The head of a small wind turbine turns without limit about a fixed upright shaft. Three stacked rings on that shaft carry its three phases. Design the ring; measure from its axis and its lower face.

- Seat: an insulating tube, 28 mm outside and 22 mm inside. A 9 mm slot, open at the top, runs down its wall to the ring's place.
- Insulators bear on the lower face and on an upper face 10 mm above it.
- Up to three 6 mm² copper leads, 120° apart, come up inside the tube, 6.5 mm from the axis. One is this ring's.
- Four silver-nickel-graphite tips, two on each side, slide dry on a 34 mm track, between heights of 0.5 and 9.5 mm, with about 4 N each.
- Wear must fall on the tips, not on the ring.
- Current: 32 A lasting, about 154 A briefly when the phases are shorted.
- We need 4,500 a year.

The current must pass from a track outside the tube to a lead inside it. I make ring and lug in one piece, so that no joint lies between them. Machined from a solid disc, about 60% of the bronze would become chips, so the ring is investment cast in CuSn12, which is harder than the tips.

The lug is 7 mm across, with a 3.6 mm hole into which the lead is soldered. Its neck is 4 mm wide and has 2 mm radii at the ring. In the 9 mm slot it has play, so the rough casting can't push the ring off centre. The 28.1 mm bore alone centres it on the tube. The track is turned first, and the bore is then milled with the ring held by its track, so that the two run true.

The wall is 2.95 mm by 10 mm. Even if all the current went one way round, 32 A / 29.5 mm² is only 1.1 A/mm².

The model, in FreeCAD:

```python
"""Slip ring."""

import math
import FreeCAD as App
import Part
from FreeCAD import Vector

GLUE = 0.1
RING_D = 34
RING_L = 10
RING_LUG_R, RING_LUG_D, RING_LUG_HOLE, RING_NECK_W, RING_ROOT_R = 6.5, 7, 3.6, 4, 2
SLEEVE_D = 28
RING_BORE = SLEEVE_D + GLUE  # it alone centres the ring; the cast lug has play in its slot


def slip_ring(bore, outside, length):
    """A ring with a lug inside it, on a neck."""
    body = Part.makeCylinder(outside / 2, length).cut(Part.makeCylinder(bore / 2, length))
    neck = Part.makeBox(bore / 2 + 1 - RING_LUG_R, RING_NECK_W, length,
                        Vector(RING_LUG_R, -RING_NECK_W / 2, 0))
    lug = Part.makeCylinder(RING_LUG_D / 2, length, Vector(RING_LUG_R, 0, 0))
    body = body.multiFuse([neck, lug]).removeSplitter()
    roots = [e for e in body.Edges
             if abs(math.hypot(e.CenterOfMass.x, e.CenterOfMass.y) - bore / 2) < 0.01]
    return body.makeFillet(RING_ROOT_R, roots)


ring = slip_ring(RING_BORE, RING_D, RING_L)
ring = ring.cut(Part.makeCylinder(RING_LUG_HOLE / 2, RING_L, Vector(RING_LUG_R, 0, 0)))

result = ring
Part.show(result)
```
